- Rearmost main frame in the fuselage of an 885 kg drone; the engine hangs behind it. Six a year.
- Datum: fuselage axis, y across, z up. The outer skin is 310 mm to each side, 307 above and 314 below, a rounded square, 3.2 mm thick and, except for the deck, glued on.
- Four 25.4 mm square longerons pass through at y ±220, z -135 and +165. Beside each, at y ±194.6, an M8 screw ties the frame to it.
- Engine mount: four M10 bolts at y ±156, z +141 and -171, each pulling up to 3.7 kN aft.
- Oil tank: four M6 at y ±82, z -45 and +15, fitted from behind only.
- Cable grommets of 64 mm at y ±220, z -55; a 20 mm hose grommet at y -220, z +118.
- The deck is held by three M4 screws, driven inward at 54°, 90° and 126° round the section.
- A thin steel fire sheet covers the aft face.

The engine bolts decide the thickness. Each brings 3.7 kN, up to 53 mm from the nearest M8 tie, which is 196 N m of plate bending. With 100 mm of width working, 7.94 mm plate sees about 190 MPa; 6.35 mm would see 290, above the yield of 6061-T6.

The sides stay solid outward from y = ±128, because longerons, ties, engine bolts and grommets all lie there. A web 96 mm deep crosses the middle and takes the oil tank in tapped M6 holes, so that the tank goes on and comes off from behind, with no nut to hold in front. The rest is open above and below that web.

The rim is 40 mm wide, enough for M4 holes tapped 20 mm into its edge. The longeron slots have 0.2 mm of play.

At six a year the outline, slots and windows are laser-cut without tooling; tapped and fitted holes are finished in a jig.

CAD program (CadQuery, mm):

```python
"""Firewall frame. It lies flat: x is the brief's y, to the right, y is the brief's z, and z points aft from the middle of the plate's thickness."""

import math
import cadquery as cq

BOND = 0.12  # glue line under a skin
SLIP = 0.2  # play of a spar, tab or longeron in its slot
CLEAR = {8: 9, 10: 11}  # clearance holes
HULL = [  # station, half width, depth below and height above the datum, fullness below and above
    (4280, 310, 293, 307, 2.4, 2.6), (4640, 310, 301, 307, 2.4, 2.6), (4760, 310, 316, 307, 2.4, 2.6),
    (4820, 310, 333, 307, 2.4, 2.7)]
SKIN = 3.2
COVER_TAP = 20
FRAME, FRAME_BAND = 7.94, 40
LONGERON = 25.4
LONGERON_Y = 220
LONGERON_Z = (-135, 165)
FIREWALL_X = 4750
LOOM_Y, LOOM_Z, LOOM_PORT = 220, -55, 64
HOSE_Y = 220
HOSE_Z = 118
DUCT_D = 20
MOUNT_Z = -15
MOUNT_BOLT = 156
OIL_TANK_BOLTS = [(y, MOUNT_Z + z) for y in (-82, 82) for z in (-30, 30)]
COVER_SCREWS = (54, 90, 126)  # the rear deck's screws: angles round the hull


def polar(radius, degrees):
    return radius * math.cos(math.radians(degrees)), radius * math.sin(math.radians(degrees))


def smooth(rows, x):
    """The values at x on curves that pass through the rows and never overshoot them."""
    k = min(max(sum(r[0] <= x for r in rows) - 1, 0), len(rows) - 2)
    h = rows[k + 1][0] - rows[k][0]
    t = (x - rows[k][0]) / h

    def slope(i, c):
        rates = [(rows[j + 1][c] - rows[j][c]) / (rows[j + 1][0] - rows[j][0]) for j in (max(i - 1, 0), min(i, len(rows) - 2))]
        return 2 * rates[0] * rates[1] / sum(rates) if rates[0] * rates[1] > 0 else 0

    return [(1 + 2 * t) * (1 - t) ** 2 * rows[k][c] + t * (1 - t) ** 2 * h * slope(k, c) + t * t * (3 - 2 * t) * rows[k + 1][c]
            + t * t * (t - 1) * h * slope(k + 1, c) for c in range(1, len(rows[0]))]


def hull_point(x, angle):
    """A point of the outer skin; the angle runs from the right side (0) over the top (90)."""
    half, depth, height, full_below, full_above = smooth(HULL, x)
    across, up = polar(1, angle)
    full, tall = (full_above, height) if up > 0 else (full_below, depth)
    reach = (abs(across) ** full + abs(up) ** full) ** (-1 / full)
    return cq.Vector(x, half * reach * across, tall * reach * up)


def hull_normal(x, angle):
    a = hull_point(x, angle + 0.05) - hull_point(x, angle - 0.05)
    b = hull_point(x + 0.5, angle) - hull_point(x - 0.5, angle)
    return a.cross(b).normalized()


def under_skin(x, angle, inset):
    """The point at station x that lies the inset under the skin."""
    source = x
    for _ in range(3):
        source = round(x + inset * hull_normal(source, angle).x, 2)
    point = hull_point(source, angle) - hull_normal(source, angle) * inset
    return point.y, point.z


def inner_section(x, thickness, inset):
    """The room inside the skin over a frame's thickness, in the frame's own plane: a closed section of two arches."""

    def point(angle):
        faces = [under_skin(x + k * thickness / 2, angle, inset) for k in (-1, 1)]
        return cq.Vector(*min(faces, key=lambda p: math.hypot(*p)))

    edges = []
    for way in (1, -1):
        points = [point(way * 180 * k / 24) for k in range(25)]
        rise = points[1].y - points[0].y
        edges.append(cq.Edge.makeSpline(
            points, tangents=[cq.Vector(0, rise, 0), cq.Vector(0, -rise, 0)], parameters=list(range(25)), scale=False))
    return cq.Wire.assembleEdges(edges)


def both_sides(y, z):
    return [(-y, z), (y, z)]


LONGERONS = [p for z in LONGERON_Z for p in both_sides(LONGERON_Y, z)]
INNER_CLEATS = [p for z in LONGERON_Z for p in both_sides(LONGERON_Y - LONGERON, z)]
MOUNT_BOLTS = [(y, MOUNT_Z + z) for y in (-MOUNT_BOLT, MOUNT_BOLT) for z in (-MOUNT_BOLT, MOUNT_BOLT)]

# two openings, with webs between and beside them
openings = (
    cq.Sketch()
    .face(inner_section(FIREWALL_X, FRAME, SKIN + FRAME_BAND))
    .rect(2 * (MOUNT_BOLT - 28), 800, mode="i")
    .push([(0, MOUNT_Z)])
    .rect(800, 2 * 48, mode="s")
    .reset()
)

profile = (
    cq.Sketch()
    .face(inner_section(FIREWALL_X, FRAME, SKIN + BOND))
    .face(openings, mode="s")
    .push(LONGERONS)
    .rect(LONGERON + SLIP, LONGERON + SLIP, mode="s")
    .push(MOUNT_BOLTS)
    .circle(CLEAR[10] / 2, mode="s")
    .push(INNER_CLEATS)
    .circle(CLEAR[8] / 2, mode="s")
    # the ports' grommets are potted with fire sealant round the cables, which is left out
    .push(both_sides(LOOM_Y, LOOM_Z))
    .circle(LOOM_PORT / 2, mode="s")
    .push([(-HOSE_Y, HOSE_Z)])
    .circle(DUCT_D / 2, mode="s")
    .push(OIL_TANK_BOLTS)
    .circle(6 / 2, mode="s")
    .reset()
    .clean()
)

plate = cq.Workplane("XY").placeSketch(profile).extrude(FRAME / 2, both=True, clean=False)

# where the cover's screws enter the frame's edge
for angle in COVER_SCREWS:
    skin, normal = hull_point(FIREWALL_X, angle), hull_normal(FIREWALL_X, angle)
    outward = cq.Vector(normal.y, normal.z, 0).normalized()
    start = cq.Vector(skin.y, skin.z, 0) - outward * 0.1
    tap = cq.Solid.makeCylinder(4 / 2, SKIN + COVER_TAP, start, outward * -1)  # tapped M4
    plate = plate.cut(cq.Workplane(obj=tap), clean=False)

result = plate
```
